We need the left shell of a 32 kg pusher drone's body, 40 a year; it meets a right shell on the centre plane. Measured aft from the nose and up from the propeller axis, it runs from a 167 mm nose ring at 262 (centred 8 up) to the engine cowl at 1,766, where the body is 144 wide and 150 high, and it bonds to nine frames between 284 and 1,688. A petrol tank 180 wide lies inside from 643 to 1,259. A 16 x 30 wing joiner passes its side at 990, 105 up, and 18 mm launch bars at 854 and 1,104, 70 down; a 12 mm fin tube leaves at 1,585, rising 40°. The top opens at 298 to 624, 1,276 to 1,502 and 1,528 to 1,672, the belly at 884 to 1,084 and aft of 1,690. This side alone also takes a 90 x 32 vent at 540, 29 up, a 34 x 12 arming socket at 607, 36 down, and the engine's 36 mm air filter, which breaks through it from 1,750 aft, 22 up. It takes 3.7 kN of launch thrust outdoors, with petrol about; we lay up no laminates.

The shell is long, doubly curved and thin, and laminates are out. Polycarbonate sheet formed over a plug suits 40 a year, since a plug costs little beside a mould. The wall is 1.4 mm; the nine frames keep it in shape.

The sections are rounded boxes, 210 mm wide over both halves at the tank's middle. That leaves 13.6 mm between skin and tank on each side there. They narrow slightly away from the centre plane, so the formed half lifts off its plug. Each half stops 0.08 mm short of the centre plane, which leaves room for the joint.

Openings are routed or drilled after forming. The hatch openings have 12 mm corners and the small windows 4.5 mm, so that no sharp corner starts a crack. The joiner's window is 22 x 37 mm, 3 mm clear all round, because the frames and not the skin should carry the wing. The fin tube's hole is drilled 13 mm, along its 40° line. Polyurethane paint keeps petrol off the sheet, which it would crack. The paint goes on after cutting, over both faces and every cut edge, since spilt petrol runs out through the 4 mm drain holes in the keel.

CAD program (CadQuery, mm):

```python
"""Left fuselage half."""

import math
import cadquery as cq

LEFT = -1
BODY_FRONT, BODY_REAR, SKIN, SEAM = 262, 1766, 1.4, 0.16  # two-pack polyurethane, inside and out, keeps petrol off the skin
BODY = [(BODY_FRONT, 85, -77, 93, 2), (375, 93, -81, 101, 2.15), (540, 102, -86, 107, 2.4), (690, 105, -88, 108, 2.5), (770, 105, -88, 110, 2.5),
        (865, 105, -88, 129, 2.5), (960, 105, -88, 139, 2.5), (1090, 105, -88, 135, 2.5), (1270, 103, -85, 114, 2.5), (1450, 95, -82, 96, 2.45),
        (1600, 86, -82, 86, 2.4), (BODY_REAR, 72, -78, 72, 2.3)]
HATCH_X, HATCH_Z, NOTCH_R = (298, 624), 62, 12
DOOR_X = (884, 1084)
DOOR_Z = -76
HATCH_NOTCH, DOOR_NOTCH = (HATCH_X[0], HATCH_Z, HATCH_X[1], HATCH_Z, 1), (DOOR_X[0], DOOR_Z, DOOR_X[1], DOOR_Z, -1)
NOTCHES = [HATCH_NOTCH, DOOR_NOTCH, (1276, 96, 1502, 72, 1), (1528, 74, 1672, 68, 1), (1690, -65, 1800, -63, -1)]
VENT, ARMING = (540, 29, 90, 32), (607, -36, 34, 12)  # station, level, length, height
WINDOW_R = 4.5
LINK_AERIAL_X = 540
TANK_FRAME_X = 632
BAY_FRAME_X = 1264
FIREWALL_X = 1685
LAUNCH_X = (854, 1104)
LAUNCH_Z = -70
LAUNCH_BAR_D = 18
LEAD_Y = -12
LATCH_LEAD_X = 1200
COWL_SCREW, FAIRING_SCREWS = (1749, 0.65), ((1216, 0.34), (1250, 0.34))
DRAIN_X, DRAIN_D = (TANK_FRAME_X + 20, BAY_FRAME_X - 8, FIREWALL_X - 24), 4  # in the keel under tank and pump
BAY_VENTS, BAY_VENT_D = ((1572, 0.6), (1608, 0.46)), 5  # they air the pump's bay, under the left fin
GNSS_X = 1165
WING_SPAR, WING_PLUG = 84, 112
FIN_SPAR, FIN_PLUG = 47, 24
SPAR_X = 990
SPAR_Z = 105
FIN_X = 1538
FIN_Z = -5
FIN_RISE = 40
RIVET_NUT_D = 5
FILTER_AT = (-59, 22)
FILTER_X = (1750, 1841)
FILTER_D = 36
FILTER_NOTCH = FILTER_D + 14  # the filter moves with the engine on its soft mounts
LENGTH = 1900


def skin_windows():
    """Routed through the side of a fuselage half: station, level, length, height."""
    return [(SPAR_X, SPAR_Z + 1, 22, 37), (SPAR_X + WING_PLUG - WING_SPAR, SPAR_Z, 14, 14),
            *[(x, LAUNCH_Z, LAUNCH_BAR_D + 2, LAUNCH_BAR_D + 2) for x in LAUNCH_X],
            VENT, ARMING, (FILTER_X[0] + 17, FILTER_AT[1], 40, FILTER_NOTCH)]


def skin_holes(side):
    """Drilled in a fuselage half: fin spar, leads, grommets and rivet nuts."""
    y, z = math.cos(math.radians(FIN_RISE)), math.sin(math.radians(FIN_RISE))
    holes = [((FIN_X + x, side * y * 104, FIN_Z + z * 104), (0, -side * y, -z), d, 26) for x, d in ((FIN_SPAR, 13), (FIN_PLUG, 8))]
    seats = [(spot, RIVET_NUT_D) for spot in (COWL_SCREW, *FAIRING_SCREWS)] + [(spot, BAY_VENT_D) for spot in BAY_VENTS]
    for spot, d in seats:
        origin, normal = skin_seat(spot, side)
        holes.append((origin + normal, normal * -1, d, 5))
    return holes + SEAM_HOLES


# at, along, diameter, depth
SEAM_HOLES = [((LINK_AERIAL_X, LEAD_Y, -92), (0, 0, 1), 8, 14),
              *(((x, LEAD_Y, 132), (0, 0, -1), 8, 18) for x in (GNSS_X, LATCH_LEAD_X)),
              *(((x, -DRAIN_D - 1, -92), (0, 0, 1), DRAIN_D, 18) for x in DRAIN_X)]


def row_at(rows, x):
    """The row at a station, on curves through the rows that never overshoot them."""
    rates = [[(v - u) / (b[0] - a[0]) for u, v in zip(a, b)] for a, b in zip(rows, rows[1:])]
    slopes = [rates[0], *([2 * p * q / (p + q) if p * q > 0 else 0 for p, q in zip(a, b)] for a, b in zip(rates, rates[1:])), rates[-1]]
    k = sum(row[0] < x for row in rows[1:-1])
    h = rows[k + 1][0] - rows[k][0]
    t = (x - rows[k][0]) / h
    return [(1 + 2 * t) * (1 - t) ** 2 * a + t * (1 - t) ** 2 * h * p + t * t * (3 - 2 * t) * b + t * t * (t - 1) * h * q
            for a, b, p, q in zip(rows[k], rows[k + 1], slopes[k], slopes[k + 1])]


def flank(row, inset, side, draft=0.1):
    """One side of a section, from spine to keel; full sections lean away from the seam by the draft."""
    x, half, bottom, top, full = row
    half, high, lean, points = half - inset, (top - bottom) / 2 - inset, draft * (full - 2), []
    for k in range(17):
        v, u = math.cos(math.pi * k / 16), math.sin(math.pi * k / 16)
        reach = (abs(u) ** full + abs(v) ** full) ** (-1 / full)
        points.append(cq.Vector(x, side * half * u * reach, (top + bottom) / 2 + high * v * reach * (1 - lean * u * reach)))
    ends = [cq.Vector(0, way * side * half, -lean * high) * (math.pi / 16) for way in (1, -1)]
    return cq.Edge.makeSpline(points, tangents=ends, parameters=list(range(17)), scale=False)


def stations(rows, count):
    first, last = rows[0][0], rows[-1][0]
    return [row_at(rows, first + (last - first) * k / count) for k in range(count + 1)]


def body_flanks(inset, side):
    return [flank(row, inset, side) for row in stations(BODY, 24)]


def skin_seat(spot, side):
    """The point and outward normal of the skin at a seat."""
    x, share = spot
    here, ahead = (flank(row_at(BODY, at), 0, side) for at in (x, x - 1))
    origin = here.positionAt(share)
    aft = origin - ahead.positionAt(share)
    return origin, (aft.cross(here.tangentAt(share)) * side).normalized()


def notch(x0, z0, x1, z1, way):
    """All that lies behind a notch in the side view."""
    return (
        cq.Workplane("XZ", origin=(0, 150, 0))
        .polyline([(x0, way * 160), (x0, z0), (x1, z1), (x1, way * 160)])
        .close()
        .extrude(300)
        .edges("|Y")
        .filter(lambda e: abs(e.Center().z) < 150)
        .fillet(NOTCH_R)
    )


side = LEFT

walls = [
    cq.Wire.assembleEdges([
        a,
        cq.Edge.makeLine(a.endPoint(), b.endPoint()),
        b,
        cq.Edge.makeLine(b.startPoint(), a.startPoint()),
    ])
    for a, b in zip(body_flanks(0, side), body_flanks(SKIN, side))
]
half = cq.Workplane(obj=cq.Solid.makeLoft(walls))
half = half.cut(cq.Workplane(origin=(LENGTH / 2, 0, 0)).box(LENGTH, SEAM, 320))

for opening in NOTCHES:
    half = half.cut(notch(*opening))

for x, z, length, height in skin_windows():
    half = half.cut(cq.Workplane(origin=(x, 0, z)).box(length, 300, height).edges("|Y").fillet(WINDOW_R))

for at, along, d, depth in skin_holes(side):
    half = half.cut(cq.Workplane(obj=cq.Solid.makeCylinder(d / 2, depth, cq.Vector(at), cq.Vector(along))))

result = half
```
